Design the part of a rack plug that the hand holds and the cable leaves through. The cable hangs sideways from it.

With y = 0 at the front rim, a rigid shroud about 32.5×24.5 mm ends at y 21.5. Its collar, 26.5×18.4 mm, runs on to y 33, with grooves 2 mm wide and 0.8 deep across top and bottom at y 22.5. Behind it is a PVC core 16.4 mm high, 24.5 mm wide at y 33 and 19 at y 45, then a 13.1 mm sleeve to y 52 on an 11 mm PVC jacket. The core also fills the collar round the wires' crimps, 15.2 mm high, and shows through windows 21 mm wide in the collar's top and bottom from y 25 to 33. It has 4 mm wells: above at x ±6, y 29 and 37; below at x 0, y 30.5. A 3 mm gate stub, 0.6 high, sits under it at y 36. Another, 1.5 mm across and 0.6 long, stands on the collar's rear end at x 12.35, level with the axis.

Cable pull is 60 N. Stay within 37×28 mm and y 84. Leave room for markings. 60,000 a year.

Flexible PVC, moulded over the finished core, fuses to it and to the jacket. It does not fuse to the rigid collar, so it fills the two grooves there: 60 N on about 37 mm² is 1.6 MPa.

The block is 30.5×22 mm, so it sits just inside the shroud's outline and covers the collar by about 2 mm. Top and bottom each have a marking panel 17.5 mm wide and 0.4 mm deep. Behind it, four crosswise ribs stand 0.5 mm proud for the fingers.

From y 47 a boot tapers from about 15.2 to 14.4 mm and ends at y 71. Three half-round slits, alternately left and right, make it bend with the cable, so the jacket does not kink at one edge. The mould parts on the axis with 1° of draft, and slits and ribs open along its pull.

CAD program (CadQuery, mm):

```python
"""Plug body."""

from math import radians, tan
import cadquery as cq

REAR, DOWN = (0, 1, 0), (0, 0, -1)
RIGID_DRAFT, SOFT_DRAFT, PLAY = 0.6, 1, 0.1
KEY_Y, KEY_W, KEY_DEPTH = 22.5, 2, 0.8  # grooves that lock the collar in this body
PANEL_W, PANEL_DEPTH, RIB_R = 17.5, 0.4, 0.6
SLIT_ROOT, SLIT_MOUTH, SLIT_ARC, BOOT_END_R = 1, 1.4, 190, 1.5
INNER_R, WELL_D, WELL_FLOOR, WELL_DRAFT = 3, 4, 0.3, 3
SHROUD_W, SHROUD_H, SHROUD_L = 33, 25, 21.5
COLLAR_W, COLLAR_H, COLLAR_R, COLLAR_END, COLLAR_WALL = 26.5, 18.4, 3, 33, 1.8
CARRIER_END, WINDOW_W = 25, 21  # solid round the blades' roots, then open for the crimping dies
PLUG_W, PLUG_H, PLUG_END, PLUG_R, PLUG_END_R = 30.5, 22, 47, 2.5, 1.5
PLUG_PANEL, PLUG_RIBS, PLUG_RIB_Y, PLUG_RIB_PITCH = (24.5, 33), 4, 36.4, 2.2
PLUG_BOOT = dict(start=PLUG_END - 1, end=71, root_d=15.2, tip_d=14.4, slit_y=59.5, pitch=3.7, slits=3, first_side=180)
PLUG_INNER = dict(front=COLLAR_END, rear=45, end=52, front_w=25, rear_w=19, height=16.4, sleeve_d=13.1,
                  wells={1: [(x, y) for x in (-6, 6) for y in (29, 37)], -1: [(0, 30.5)]})
POCKET_R = 0.5
STUB_L = 0.6
SHROUD_GATE = ((COLLAR_W - COLLAR_WALL) / 2, COLLAR_END, 0), REAR, 1.5
PLUG_INNER_GATE = (0, PLUG_INNER["front"] + 3, -PLUG_INNER["height"] / 2), DOWN, 3
CABLE_D = 11
JACKET_Y = 44
STRAIGHT = 85


def across(y):
    """The workplane across an end at y; it looks toward the mating face."""
    return cq.Workplane("XZ", origin=(0, y, 0))


def rounded_rect(width, height, radius):
    return cq.Sketch().rect(width, height).vertices().fillet(radius)


def stub(at, way, diameter):
    """What stays of a gate once its sprue is cut off."""
    return cq.Workplane(cq.Plane(origin=at, normal=way)).circle(diameter / 2).extrude(STUB_L)


def collar():
    """The shroud's collar, with a cheek on each side of the crimps."""
    window = across(COLLAR_END).rect(WINDOW_W, SHROUD_H).extrude(COLLAR_END - CARRIER_END, taper=RIGID_DRAFT)
    keys = (
        cq.Workplane("XY")
        .pushPoints([(0, KEY_Y, COLLAR_H / 2), (0, KEY_Y, -COLLAR_H / 2)])
        .box(SHROUD_W, KEY_W, 2 * KEY_DEPTH)
    )
    return (
        cq.Workplane("ZX", origin=(0, SHROUD_L, 0))
        .placeSketch(rounded_rect(COLLAR_H, COLLAR_W, COLLAR_R))
        .extrude(COLLAR_END - SHROUD_L, taper=RIGID_DRAFT)
        .cut(window)
        .cut(keys)
    )


def collar_room():
    """A block that lies within the collar's walls and covers the crimps."""
    width = COLLAR_W - 2 * COLLAR_WALL + 4 * PLAY
    height = COLLAR_H - 2 * COLLAR_WALL + 4 * PLAY
    return across(COLLAR_END).placeSketch(rounded_rect(width, height, POCKET_R)).extrude(COLLAR_END - SHROUD_L)


def drafted_block(front, rear, front_w, rear_w, height, side_r, rear_r=0):
    """A block parted at z = 0, with round edges and a flat front."""
    start = front - 1
    block = (
        cq.Workplane("XY")
        .polyline([(front_w / 2, start), (rear_w / 2, rear), (-rear_w / 2, rear), (-front_w / 2, start)])
        .close()
        .extrude(height / 2, taper=SOFT_DRAFT)
        .faces(">Z").edges("<X or >X").fillet(side_r)
    )
    if rear_r:
        block = block.faces(">Y").edges().filter(lambda e: e.Center().z > 1).fillet(rear_r)
    trim = cq.Workplane("XY").box(2 * front_w, 2, 2 * height).translate((0, start, 0))
    return block.mirror("XY", union=True).cut(trim)


def boot(start, end, root_d, tip_d, slit_y, pitch, slits, first_side):
    """Tapered sleeve with half-round slits, left and right in turn."""
    inner, outer = CABLE_D / 2 - PLAY, root_d / 2 + PLAY
    sleeve = (
        cq.Workplane("XY")
        .polyline([(0, start), (root_d / 2, start), (tip_d / 2, end), (0, end)])
        .close()
        .revolve(360, (0, 0, 0), (0, 1, 0))
        .faces(">Y").edges().fillet(BOOT_END_R)
    )
    for k in range(slits):
        y = slit_y + k * pitch
        slit = (
            cq.Workplane("XY")
            .polyline([(inner, y - SLIT_ROOT / 2), (outer, y - SLIT_MOUTH / 2),
                       (outer, y + SLIT_MOUTH / 2), (inner, y + SLIT_ROOT / 2)])
            .close()
            .revolve(SLIT_ARC, (0, 0, 0), (0, 1, 0))
            .rotate((0, 0, 0), (0, 1, 0), first_side + 180 * k - SLIT_ARC / 2)
        )
        sleeve = sleeve.cut(slit)
    return sleeve


def panels(span, height):
    # Marking panels
    return (
        cq.Workplane("XY")
        .pushPoints([(0, sum(span) / 2, height / 2), (0, sum(span) / 2, -height / 2)])
        .box(PANEL_W, span[1] - span[0], 2 * PANEL_DEPTH)
    )


def ribs(spots, length):
    # Half-round grip ribs at (y, z)
    return (
        cq.Workplane("YZ")
        .pushPoints([(y, side * (z - PLAY)) for y, z in spots for side in (1, -1)])
        .circle(RIB_R)
        .extrude(length / 2, both=True)
    )


def inner_form(front, rear, end, front_w, rear_w, height, sleeve_d, wells):
    """The first shot's outside, with a sleeve on the jacket; wells from above (1) and below (-1) core it out and key the body to it."""
    form = (
        drafted_block(front, rear, front_w, rear_w, height, INNER_R)
        .union(collar_room())
        .union(across(end).circle(sleeve_d / 2).extrude(end - rear + 1))
    )
    mouth_r = WELL_D / 2 + height * tan(radians(WELL_DRAFT))
    for side, spots in wells.items():
        for x, y in spots:
            well = cq.Solid.makeCone(
                WELL_D / 2, mouth_r, height, cq.Vector(x, y, side * WELL_FLOOR), cq.Vector(0, 0, side)
            )
            form = form.cut(cq.Workplane(obj=well))
    return form


def plug_form():
    return (
        drafted_block(SHROUD_L, PLUG_END, PLUG_W, PLUG_W, PLUG_H, PLUG_R, PLUG_END_R)
        .union(boot(**PLUG_BOOT))
        .cut(panels(PLUG_PANEL, PLUG_H))
        .union(ribs([(PLUG_RIB_Y + k * PLUG_RIB_PITCH, PLUG_H / 2) for k in range(PLUG_RIBS)], PANEL_W))
    )


jacket = across(STRAIGHT).circle(CABLE_D / 2).extrude(STRAIGHT - JACKET_Y)

result = plug_form()
for insert in (inner_form(**PLUG_INNER), stub(*PLUG_INNER_GATE), collar(), stub(*SHROUD_GATE), jacket):
    result = result.cut(insert)
```
